The left forearm of a toy robot is split into front and rear halves; this is the rear one. It hinges at the elbow and holds the turning wrist. Zero is the elbow's axis, which runs front to back, at the seam.

The upper arm's knuckle reaches 7.2 mm behind the seam, with a radius of about 7 mm round the elbow. From it a trunnion 7.2 mm across goes on to 10.4 mm and carries a rubber ring, 7 × 1.5 mm, centred 8.2 mm behind the seam. The ring should hold the elbow at about 0.03 N m. The forearm bends 80 degrees inward and 12 outward. Above the knuckle the upper arm widens to a round cuff, whose lower rim is 20.8 mm across and 7.2 mm above the elbow.

The hand's peg enters from below on the forearm's axis. It is 9.2 mm across from 30.1 to 26.4 mm below the elbow, with a 12.2 mm flange above that, up to 24.8 mm. Its own 7 × 1.5 mm ring wants a 9.5 mm bore.

The front half has a boss 17 mm below the elbow, with a spigot 4.2 mm across that stands 1 mm past the seam. A thread-forming screw, 2.2 × 6.5 mm with a 4.2 mm head, goes into it from behind.

Children will twist it. Volume: 100,000 a year.

The elbow's friction must not force the two halves apart, which settles the upper end. I squeeze the ring radially: a 9.6 mm seat round the 7.2 mm trunnion leaves 1.2 mm for a 1.5 mm cord. The seat has a lead-in, so the ring enters without being cut, and a floor 9.1 mm behind the seam. Beyond it a blind 7.5 mm bore guides the trunnion's tip.

The lug's inner face stands 7.35 mm from the seam, 0.15 mm clear of the knuckle. The gap between the lugs is cut back on the inner side for the 80 degree bend. The shell's sloping inner edge has to clear the cuff's rim as well. With that edge 0.55 mm further out, the bend would end at 78.5 degrees, and at 80 the rim would run 0.33 mm into it; where the edge lies, the rim passes 0.22 mm clear. I have asked the front half's designer to set its edge in by the same 0.55 mm, and its wall with it, or that half alone would end the bend at 78.5 degrees.

At the wrist, a web 3.4 mm thick with half of a 9.5 mm bore traps the hand's peg behind its flange.

The shell is moulded ABS with 1.5 mm walls, parted at the seam. One screw, in a well 17 mm below the elbow, clamps the halves between the two joints.

CAD program (CadQuery, mm):

```python
"""Left forearm back."""

import math
import cadquery as cq


def slope(degrees):
    return math.tan(math.radians(degrees))


def polar(r, degrees, centre=(0, 0)):
    return centre[0] + r * math.cos(math.radians(degrees)), centre[1] + r * math.sin(math.radians(degrees))


def oblong(u0, u1, v0, v1, r=0):
    return [(u0, v0, r), (u1, v0, r), (u1, v1, r), (u0, v1, r)]


WALL = 1.5
DRAFT = 1.0
REACH = 45  # a boss, rib or opening that runs out to the skin
SCREW_HOLE = 2.5
SPIGOT_D, SPIGOT_H = 4.2, 1.0  # a boss's spigot locates the other half
WELL_D, WELL_BORE, WELL_SEAT = 7.2, 4.8, 2.4  # the screw's head bears WELL_SEAT from the seam
LAND = 2.7  # the true length of a fit; the rest of a pin or bore has draft
PLAY = 0.15
SWIVEL_L, SWIVEL_FLANGE = 3.7, 1.5  # a flanged peg that is trapped between two halves
PEG_R = 4.6
KNUCKLE_HALF = 7.2
ELBOW_LUG_R, ELBOW_HALF, ELBOW_RING_R = 6.6, 12.4, 4.5
ELBOW_RING_Y, ELBOW_SEAT_D, ELBOW_SEAT_Y = 8.2, 9.6, 9.1  # a ring on the rear trunnion holds the elbow: its middle, and bore and floor of its seat in the forearm
FOREARM = 30
FOREARM_OUTLINE = [(-10, -FOREARM, 4), (10.4, -FOREARM, 4), (13.8, -14, 30), (12, 3, 3.6), (-2.6, -2.2, 6), (-14.8, -16, 3.8)]  # the sloping inner edge, between the last two corners, clears the upper arm's cuff at full bend
FOREARM_LEVELS = [(0, 0), (6, 0.2), (9.4, 0.9), (11.3, 2.1), (12, 3.5)]
FOREARM_SCREWS = [(0, -17)]
ELBOW_RANGE = (-12, 80)


def outline(points, height=0, inset=0):
    """A closed wire through corners (x, z, radius), anticlockwise, moved inward by inset."""
    corners = [cq.Vector(u, v) for u, v, _ in points]
    ways = [(b - a).normalized() for a, b in zip(corners, corners[1:] + corners[:1])]
    ends = []
    for k, corner in enumerate(corners):
        before, after = ways[k - 1], ways[k]
        turn = math.atan2(before.cross(after).z, before.dot(after))
        both = before + after
        inward = cq.Vector(-both.y, both.x).normalized()
        corner = corner + inward * (inset / math.cos(turn / 2))
        r = points[k][2] and max(points[k][2] - inset * math.copysign(1, turn), 0.3)
        run, bulge = r * math.tan(abs(turn) / 2), math.copysign(r / math.cos(turn / 2) - r, turn)
        ends.append([(p.x, p.y) for p in (corner - before * run, corner + inward * bulge, corner + after * run)])
    path = cq.Workplane("XZ", origin=(0, height, 0)).moveTo(*ends[0][0])
    for k, (start, middle, end) in enumerate(ends):
        if k:
            path = path.lineTo(*start)
        if points[k][2]:
            path = path.threePointArc(middle, end)
    return path.close().val()


def pad(points, levels):
    """An outline lofted through levels (height, inset)."""
    return cq.Workplane(obj=cq.Solid.makeLoft([outline(points, height, inset) for height, inset in levels], True))


def hollow(levels, wall):
    """The levels of the room inside a pad: it starts 1 mm on the other side of the seam, so that the half is open there, and ends one wall under the top."""
    lean = [math.atan2(b[1] - a[1], b[0] - a[0]) for a, b in zip(levels, levels[1:])] + [math.pi / 2]
    inner = [(levels[0][0] - 1, levels[0][1] + wall - math.tan(lean[0]))]
    for (height, inset), a, b in zip(levels[1:], lean, lean[1:]):
        shift = wall / math.cos((b - a) / 2)
        inner.append((height - shift * math.sin((a + b) / 2), inset + shift * math.cos((a + b) / 2)))
    return inner


def prism(points, start, end, draft=DRAFT):
    """An outline extruded from start to end; it narrows on its way by draft."""
    return pad(points, [(start, 0), (end, abs(end - start) * slope(draft))])


def turned(at, profile):
    """A profile (radius, height) revolved about the seam's normal through at."""
    plane = cq.Plane(origin=(at[0], 0, at[1]), xDir=(0.6, 0, 0.8), normal=(-0.8, 0, 0.6))
    return cq.Workplane(plane).polyline(profile).close().revolve(360, (0, 0), (0, 1))


def post(at, d, start, end, draft=0.0):
    return turned(at, [(0, start), (d / 2, start), (d / 2 - abs(end - start) * slope(draft), end), (0, end)])


def land(at, d, start, end, far, draft=-DRAFT):
    """A pin or bore that is true from start to end, where it fits, and has draft from there to far."""
    return turned(at, [(0, start), (d / 2, start), (d / 2, end), (d / 2 - abs(far - end) * slope(draft), far), (0, far)])


def well_bore(at):
    socket, hole, bore = SPIGOT_D / 2 + 0.1, SCREW_HOLE / 2, WELL_BORE / 2
    profile = [(0, -0.5), (socket, -0.5), (socket, SPIGOT_H), (hole, SPIGOT_H), (hole, WELL_SEAT), (bore, WELL_SEAT), (bore + REACH * slope(DRAFT), REACH), (0, REACH)]
    return turned(at, profile)


def swivel_seat(r):
    """What a swivel's peg needs free in the shell that holds it."""
    wide, face = r + SWIVEL_FLANGE + 0.5, SWIVEL_L - PLAY
    profile = [(0, -3), (wide, -3), (wide, 0.25), (r + PLAY, PLAY), (r + PLAY, face), (wide, face + 0.05), (wide, face + 2), (0, face + 2.3)]
    plane = cq.Plane(origin=(0, 0, -FOREARM - 0.1), xDir=(0, -1, 0), normal=(-1, 0, 0))
    return cq.Workplane(plane).polyline(profile).close().revolve(360, (0, 0), (0, 1))


def elbow_gap():
    """What the upper arm's knuckle sweeps between the forearm's lugs."""
    r, edge = 7.5, polar(7.8, 180 + ELBOW_RANGE[1])
    points = [(*polar(20, 90 + ELBOW_RANGE[1], edge), 0), (-0.3 * r, -r, r), (r + 0.2, -r, r), (r + 0.4, 12, 0), (-20, 12, 0)]
    return pad(points, [(-1, -0.15), (KNUCKLE_HALF + PLAY, 0)])


def elbow_seat():
    """The bore that squeezes the elbow's friction ring onto the trunnion by a fifth, with a lead-in."""
    r, mouth = ELBOW_SEAT_D / 2, KNUCKLE_HALF + PLAY
    wall = [(r + (ELBOW_RING_Y - y) * slope(DRAFT), y) for y in (mouth + 0.4, ELBOW_SEAT_Y)]
    return turned((0, 0), [(0, mouth - 0.1), (r + 0.5, mouth - 0.1), *wall, (0, ELBOW_SEAT_Y)])


def forearm_openings():
    """For the upper arm and its trunnion, the wrist's peg, and behind for the friction ring."""
    return [
        elbow_gap(),
        swivel_seat(PEG_R),
        land((0, 0), WELL_D + 2 * PLAY, ELBOW_HALF - 1.3, ELBOW_HALF - 1.3 - LAND, 0),
        elbow_seat(),
    ]


def make_left_forearm_back():
    lug, face = ELBOW_LUG_R, KNUCKLE_HALF + PLAY
    room = (
        pad(FOREARM_OUTLINE, hollow(FOREARM_LEVELS, WALL))
        .cut(prism(oblong(-7.4, 7.4, -FOREARM - 1, -FOREARM + SWIVEL_L - 0.2), 0, 14, -0.6))
        .cut(post((0, 0), 2 * lug + 0.8, face - 1, 14, -0.6))
    )
    for at in FOREARM_SCREWS:
        room = room.cut(post(at, WELL_D, 0, REACH, -DRAFT))

    ring = [(ELBOW_RING_R + 0.6, ELBOW_HALF + 0.3), (ELBOW_RING_R, ELBOW_HALF - 0.15), (ELBOW_RING_R - 0.6, ELBOW_HALF + 0.35)]
    boss = turned((0, 0), [(0, face - 0.5), (lug, face - 0.5), (lug - 0.1, ELBOW_HALF - 0.5), (lug - 0.8, ELBOW_HALF + 0.3), *ring, (0, ELBOW_HALF + 0.5)])
    half = pad(FOREARM_OUTLINE, FOREARM_LEVELS).union(boss).cut(room)
    for opening in forearm_openings():
        half = half.cut(opening)
    for at in FOREARM_SCREWS:
        half = half.cut(well_bore(at))
    return half


result = make_left_forearm_back()
```
